Design the cover over the front half of a rover's body, one a year, for dry sandy ground. Take the mast's axis as origin. The mast is held by an M5 screw there and its foot by two more at ±35, 20 behind; a stiff bridge below takes their load. M4 screws enter the bridge at ±123, 16 ahead, and marker studs at ±117, 50 ahead. The front panel's outer face is 68 ahead, with a pocket 152 wide and 14 deep below the lid's seat. The side panels' outer faces are at ±135; from 68 behind, their tops are cut down 16 mm. The rear deck starts 117 behind, its top 14 below the seat. Five cables with their plugs already fitted come up 86 left and 48 behind, in a grommet for a 16 mm hole. A small cover over their way in needs M4 threads 120 left, 14.5 to either side of the cables' line.

The bridge carries the mast, so the lid is only squeezed between them and 2 mm 5052 sheet is enough. It is laser-cut, bent and anodised gold.

Four lips turn down, the front and rear ones 15.7 mm and the side ones 17.7 mm, with a 2 mm inside radius. The front one drops into the panel's pocket. The rear one ends 0.3 mm above the deck and covers its front edge, and two short side lips close the cut-down tops of the side panels, also to 0.3 mm. They also stiffen the free edges. Reliefs 2 mm wide end each bend, so that the sheet doesn't tear there. The side lips are the deeper ones because at 15.7 mm they would end 2.3 mm above the cut-down edges and let sand in. The rear corners are still open by about 6 mm between the lips, and the four other reliefs by 2 mm; all of these need tape over them.

The larger plugs won't pass a 16 mm hole. I therefore cut a slot 16 mm wide from the left edge to the cables' place, and they are laid in sideways before the grommet closes round them. Two 5.4 mm holes beside the slot take clinch nuts for the cover, because 2 mm of aluminium holds too little M4 thread.

CAD program (CadQuery, mm):

```python
"""Front lid.

The origin is the middle of the rover's rocker axis, 150 behind the mast's axis and 148 below the lid's seat.
The front is toward -y, the left toward +x, and up is +z.
"""

import cadquery as cq

PZ = (0, 0, 1)
BOTH = (-1, 1)
CLEARANCE = {2: 2.4, 2.5: 2.9, 3: 3.4, 4: 4.5, 5: 5.5}  # ISO 273 medium
CLINCH_HOLE = 5.4
GAP = 0.3  # between cut, bent or printed pieces
SHEET, BEND_R = 2, 2
HALF_W, HALF_L = 135, 218
TOP_Z = 150
IN_W, IN_L, RIM_Z = HALF_W - SHEET, HALF_L - SHEET, TOP_Z - SHEET
MARKER_IN = 16
LID_SCREW_IN = (10, 50)
LIP_W, LIP_Z, LID_END, RELIEF = 152, 134, -29, 2
NOTCH_Y, NOTCH_Z = (-82, 101), 132  # where the side panels' tops are cut down, and how far
LID_ENTRY_AT = (86, -102)
GROMMET_HOLE = 16
SLOT_COVER_SCREW = (120, 14.5)
PROFILE = 20
MAST_Y = -150
FOOT_SCREW = 35
FOOT_Y = MAST_Y + PROFILE

MAST_FIXINGS = [(-FOOT_SCREW, FOOT_Y), (FOOT_SCREW, FOOT_Y), (0, MAST_Y)]
LID_NUTS = [(SLOT_COVER_SCREW[0], LID_ENTRY_AT[1] + s * SLOT_COVER_SCREW[1]) for s in BOTH]
LID_SCREWS = [(s * (IN_W - LID_SCREW_IN[0]), LID_SCREW_IN[1] - IN_L) for s in BOTH]
MARKER_HOLES = [(s * (IN_W - MARKER_IN), MARKER_IN - IN_L) for s in BOTH]


def lip(plane, depth, length):
    """A flange bent down from a sheet whose top is v = 0, with its outer face at u = 0."""
    out = BEND_R + SHEET
    return (
        cq.Workplane(plane)
        .moveTo(-out - 1, 0)
        .lineTo(-out, 0)
        .tangentArcPoint((0, -out), relative=False)
        .lineTo(0, -depth)
        .lineTo(-SHEET, -depth)
        .lineTo(-SHEET, -out)
        .tangentArcPoint((-out, -SHEET), relative=False)
        .lineTo(-out - 1, -SHEET)
        .close()
        .extrude(length / 2, both=True)
    )


LID_SIDE_LIP = (NOTCH_Y[0] + GAP, LID_END - 3 * SHEET)
LID_LIPS = [  # middle of the outer edge, the way it faces, length
    ((0, -HALF_L), (0, -1, 0), LIP_W - 2 * GAP),
    ((0, LID_END), (0, 1, 0), 2 * (HALF_W - 3 * SHEET)),
    *[((s * HALF_W, sum(LID_SIDE_LIP) / 2), (s, 0, 0), LID_SIDE_LIP[1] - LID_SIDE_LIP[0]) for s in BOTH],
]


def lid_flat():
    """What stays flat of the front lid: cut back to each bend, with reliefs."""
    zone = BEND_R + SHEET
    flat = cq.Workplane(origin=(0, (LID_END - HALF_L) / 2, RIM_Z)).box(
        2 * HALF_W, HALF_L + LID_END, SHEET, centered=(True, True, False)
    )
    for at, way, length in LID_LIPS:
        edge = cq.Plane(origin=(*at, RIM_Z), xDir=way, normal=PZ)
        flat = flat.cut(cq.Workplane(edge).rect(2 * zone, length).extrude(SHEET))
        flat = flat.cut(
            cq.Workplane(edge)
            .pushPoints([(0, s * (length + RELIEF) / 2) for s in BOTH])
            .rect(2 * (zone + RELIEF), RELIEF)
            .extrude(SHEET)
        )
    corners = (
        cq.Workplane(origin=(0, 0, RIM_Z))
        .pushPoints([(s * HALF_W, LID_END) for s in BOTH])
        .rect(2 * (zone + RELIEF), 2 * (zone + RELIEF))
        .extrude(SHEET)
    )
    # the laid cables enter this slot from the side
    entry = (
        cq.Workplane(origin=(HALF_W, LID_ENTRY_AT[1], RIM_Z))
        .slot2D(2 * (HALF_W - LID_ENTRY_AT[0]) + GROMMET_HOLE, GROMMET_HOLE)
        .extrude(SHEET)
    )
    return flat.cut(corners).cut(entry)


lid = lid_flat()
for at, way, length in LID_LIPS:
    across = cq.Plane(origin=(*at, TOP_Z), xDir=way, normal=(way[1], -way[0], 0))
    end = NOTCH_Z if way[0] else LIP_Z  # the side lips reach down to the cut-down panels
    lid = lid.union(lip(across, TOP_Z - end - GAP, length))

for d, points in (
    (CLEARANCE[4], LID_SCREWS + MARKER_HOLES),
    (CLEARANCE[5], MAST_FIXINGS),
    (CLINCH_HOLE, LID_NUTS),
):
    lid = lid.cut(cq.Workplane(origin=(0, 0, RIM_Z)).pushPoints(points).circle(d / 2).extrude(SHEET))

result = lid
```
